A milled case holds the video electronics of a camera outside a space station. This part closes its open side.

- Datum: the centre of the open side.
- The case is 96 by 210 mm outside, with 2 mm corners. Its room is 82 by 194 mm and 47 mm deep.
- Eight M3 threads in its rim: 44.5 mm to either side, at 31 and 93 mm from the middle both ways.
- The electronics end 17 mm below the rim.
- The camera's housing stands against one end of the case, 105 mm from the middle, and rises 9 mm above the rim along that whole end.
- The air of the case, and of the camera joined to it, must leave during ascent, and dust must stay out. A self-adhesive sintered filter, 27 by 27 mm, is at hand.
- It comes off for service.
- Two a year.

The main question is air, not strength. If the case stayed shut, one bar over 82 by 194 mm would push on the cover with 1.6 kN. I let the air out instead, through a 12 mm hole in the middle, which the 27 mm filter covers with 7.5 mm to stick on all round.

With no pressure to hold, 2 mm of 6061 sheet is enough, and eight screws at most 62 mm apart along the sides keep it flat on the rim. Their 3.2 mm holes are a close fit, as they leave only 1.9 mm of metal to the edge. The outline follows the case, so no edge stands out, but it is 209 mm long and not 210. At the case's full length the camera's end has no gap: the cover's edge and the back of the camera's housing both lie 105 mm from the middle, and paint or a cut 0.1 mm too long can keep the cover off the rim. So the outline stops 0.5 mm short at each end, which lets the cover go on either way round, and the holes stay in line with the threads.

Everything is one laser cut in flat sheet, without bends or threads.

CAD program (FreeCAD, mm):

```python
"""Pod cover."""

import FreeCAD as App
import Part
from FreeCAD import Vector

FILTER_HOLE = 12
POD = (96, 50, 210)
POD_WALL = 7
POD_COVER = 2
END_GAP = 0.5  # at each end, as the camera's housing stands against one of them


def pod_screws():
    return [(side * (POD[0] - POD_WALL) / 2, (POD[2] - 24) * (k / 3 - 0.5)) for side in (-1, 1) for k in range(4)]


width = POD[0]
height = POD[2] - 2 * END_GAP
thick = POD_COVER
bores = {3.2: pod_screws(), FILTER_HOLE: [(0, 0)]}

plate = Part.makeBox(width, height, thick, Vector(-width / 2, -height / 2, 0))
corners = [e for e in plate.Edges if e.BoundBox.ZLength > thick / 2]
plate = plate.makeFillet(2, corners)

holes = [
    Part.makeCylinder(diameter / 2, thick + 2, Vector(x, y, -1))
    for diameter, places in bores.items()
    for x, y in places
]

result = plate.cut(holes)
Part.show(result)
```
